Below the top plate of a lift-out ink cassette we need something to carry the printing gear, about 2.5 kg, or 75 N when a wheel drops. Ink will drip on it. Datum: the print head's centre, y rearward, heights from the floor.

- Top plate: underside at 200, M4 at x −140, 0, 140, y −130; handle screw heads below it at x ±175, y −122.5.
- Rear posts up to the plate: M4 at x ±154, y 44.
- Print head: 110 x 60, passes down to 25; its bracket takes M4 at x ±55, y 44.
- Bottles: 70 diameter, x ±118, y −35; holders take M4 43 ahead and behind.
- Pump: M4 at x −47 and −3, y −62. Filter: M4 at x 52, y −58.
- Upright circuit board: M3 fixings 140 x 66 apart, centred at 112.

The well is 362 wide, from y −127 to 72, with its lower edge at 22. The deck's opening at its top is 368 wide, with rear corners of radius 35. Allow 9 each side for lowering.

One sheet of 2 mm 5052 makes floor, front wall and top flange, laser-cut and folded three times, with no joint between them for ink to run through. It is anodised against the ink.

The floor's underside is 30 mm above the ground, clear of the well's lower edge with room for rubber feet. The front wall stands at y −120 and carries the circuit board. Its flange turns forward under the top plate, with pressed nuts, so that the screws go in from above. The flange's corners are notched round the handle screws.

The width is 344 mm, which leaves 9 mm each side. Square rear corners would leave only 6.4 mm, because the corners of the deck's opening are round: 2.6 mm too little for lowering. So both rear corners are notched 7 x 7 mm, through floor and lip, which keeps 9 mm there too. The head passes through a window 114 x 64, 2 mm clear all round. Across that window 230 mm of floor remains, and 75 N over the 164 mm between wall and posts gives about 20 MPa. An 18 mm lip stiffens the rear edge.

The model, in CadQuery:

```python
"""Cassette frame. Front wall and floor, which hang from the plate by a flange and two posts; z = 0 is the underside."""

import cadquery as cq

SIDES = (1, -1)  # left, right
CLEAR = {3: 3.4, 4: 4.5, 5: 5.5, 6: 6.6, 8: 9}


def grid(xs, ys):
    return [(x, y) for x in xs for y in ys]


def both(*values):
    return [side * v for side in SIDES for v in values]


DECK_Z, DECK_T = 185, 5
DECK_TOP = DECK_Z + DECK_T
SHEET, BEND_R = 2, 2  # thickness and inside bend radius
RAIL_H = 10


def moved(points, dx, dy):
    return [(x + dx, y + dy) for x, y in points]


LID_Z = DECK_TOP + RAIL_H
HANDLE_X = 175
FRAME_HALF, FRAME_FRONT, FRAME_REAR, FRAME_Z, FRAME_FLANGE = 172, -120, 56, 30, 18
REAR_NOTCH = 7  # clears the round corners of the deck's opening by 9
FRAME_SCREWS = grid((-140, 0, 140), [FRAME_FRONT - 10])
POSTS = grid(both(154), [44])
BOTTLE_X = 118
BOTTLE_Y = -35
BOTTLE_RING_EARS = grid([0], both(43))
BOTTLE_RING_SCREWS = [p for x in both(BOTTLE_X) for p in moved(BOTTLE_RING_EARS, x, BOTTLE_Y)]
HEAD = (110, 60, 130)
HEAD_BRACKET_SCREWS = grid(both(55), [14])
HEAD_BOARD_Z = 112
HEAD_BOARD_HOLES = grid(both(70), both(33))
PUMP_AT = (-25, -62)
PUMP_SCREWS = grid(both(22), [0])
FILTER_AT = (52, -58)

top = LID_Z - FRAME_Z - SHEET

# folded sheet: flange, front wall, floor and rear lip
frame = (
    cq.Workplane("YZ")
    .polyline([
        (FRAME_FRONT - FRAME_FLANGE, top),
        (FRAME_FRONT, top),
        (FRAME_FRONT, 0),
        (FRAME_REAR, 0),
        (FRAME_REAR, FRAME_FLANGE),
        (FRAME_REAR - SHEET, FRAME_FLANGE),
        (FRAME_REAR - SHEET, SHEET),
        (FRAME_FRONT + SHEET, SHEET),
        (FRAME_FRONT + SHEET, top + SHEET),
        (FRAME_FRONT - FRAME_FLANGE, top + SHEET),
    ])
    .close()
    .extrude(FRAME_HALF, both=True)
)
bends = [
    (FRAME_FRONT, top, BEND_R),
    (FRAME_FRONT + SHEET, top + SHEET, BEND_R + SHEET),
    (FRAME_FRONT + SHEET, SHEET, BEND_R),
    (FRAME_FRONT, 0, BEND_R + SHEET),
    (FRAME_REAR - SHEET, SHEET, BEND_R),
    (FRAME_REAR, 0, BEND_R + SHEET),
]
for y, z, r in bends:
    frame = frame.edges(cq.selectors.NearestToPointSelector((0, y, z))).fillet(r)

head_opening = cq.Workplane("XY").rect(HEAD[0] + 4, HEAD[1] + 4).extrude(SHEET).edges("|Z").fillet(2)
# through floor and lip
rear_notches = (
    cq.Workplane("XY")
    .pushPoints(grid(both(FRAME_HALF), [FRAME_REAR]))
    .rect(2 * REAR_NOTCH, 2 * REAR_NOTCH)
    .extrude(FRAME_FLANGE)
    .edges("|Z")
    .fillet(2)
)
# round the handles' screws
handle_notches = (
    cq.Workplane("XZ")
    .pushPoints(grid(both(HANDLE_X), [top]))
    .rect(20, 20)
    .extrude(FRAME_FLANGE - FRAME_FRONT)
    .edges("|Y")
    .fillet(3)
)
frame = frame.cut(head_opening).cut(rear_notches).cut(handle_notches)

# clinch nuts, standoffs
nut_holes = cq.Workplane("XY", origin=(0, 0, top)).pushPoints(FRAME_SCREWS).circle(5.4 / 2).extrude(SHEET)
standoff_holes = (
    cq.Workplane("XZ", origin=(0, FRAME_FRONT, 0))
    .pushPoints(moved(HEAD_BOARD_HOLES, 0, HEAD_BOARD_Z - FRAME_Z))
    .circle(4.2 / 2)
    .extrude(-SHEET)
)
floor_holes = (
    cq.Workplane("XY")
    .pushPoints([
        *moved(HEAD_BRACKET_SCREWS, 0, HEAD[1] / 2),
        *moved(PUMP_SCREWS, *PUMP_AT),
        FILTER_AT,
        *POSTS,
        *BOTTLE_RING_SCREWS,
    ])
    .circle(CLEAR[4] / 2)
    .extrude(SHEET)
)

result = frame.cut(nut_holes).cut(standoff_holes).cut(floor_holes)
```
